This is the outer link of a desktop printing arm: it hangs beside an upright elbow shaft and holds the print head at its far end. Measure along the link from the elbow axis, outward positive.

- Inner side face: 20 mm from the elbow axis. A shaft clamp with a foot 42 mm long is held there by M4 screws at -16 and +16 mm.
- Same face, outer end: the print head's clamp, foot from 128 to 176 mm, M4 screws at 133 and 171 mm.
- Top: a screw at -14 mm that trips a switch, and a small angle at 88 mm that holds a rubber band pulling up to 5 N.
- Underneath: cable clips at -14 and 84 mm, M4.
- Print head: 0.12 kg, plus 1.5 N of drag at 152 mm.
- The head's distance from the elbow must be adjustable by a few millimetres.
- The link is swung quickly, so weight counts. 500 a year.

Screws are wanted on three faces, and the head has to slide. A 20 x 20 V-slot profile in aluminium 6063-T6 does this with no drilled hole at all: slot nuts take every M4 screw, and the head is shifted along the slot before it is tightened. A square tube would be lighter, but would need eight holes or slots and threaded inserts behind them.

The length comes from the outermost feet. Behind the axis, the shaft clamp's foot ends at 21 mm, so the bar runs to 22 mm. Outward, the head's clamp ends at 176 mm, so the bar runs to 178 mm. Together that is 200 mm.

The load is small: about 2.7 N at 152 mm is 0.4 N m at the elbow. The bar is sawn square and anodised black, and nothing else is done to it.

The part in FreeCAD (millimetres):

```python
"""Forearm. Its z runs outward from the end behind the elbow: z = 0 is at -22 mm from the elbow axis."""

import FreeCAD as App
import Part
from FreeCAD import Vector

GRID, BAR_R, CORE_D = 20, 1.5, 4.2
HALF = GRID / 2
SLOT = [(4.5, 0), (3.1, 1.4), (3.1, 1.8), (5.5, 1.8), (5.5, 3.4), (2.85, 6.1)]  # half width, depth
FOREARM_L = 200
Z = Vector(0, 0, 1)


def mirrored(half):
    """The whole of an outline that is symmetric about x = 0."""
    return half + [(-x, y) for x, y in reversed(half) if x]


length = FOREARM_L

points = [Vector(w, HALF - d, 0) for w, d in mirrored(SLOT)]
slot = Part.Face(Part.makePolygon(points + points[:1])).extrude(Z * length)

bar = Part.makeBox(GRID, GRID, length, Vector(-HALF, -HALF, 0))
bar = bar.makeFillet(BAR_R, [e for e in bar.Edges if abs(e.Length - length) < 1e-6])

core = Part.makeCylinder(CORE_D / 2, length)
slots = [slot.rotated(Vector(0, 0, 0), Z, angle) for angle in (0, 90, 180, 270)]

result = bar.cut([core] + slots)
Part.show(result)
```
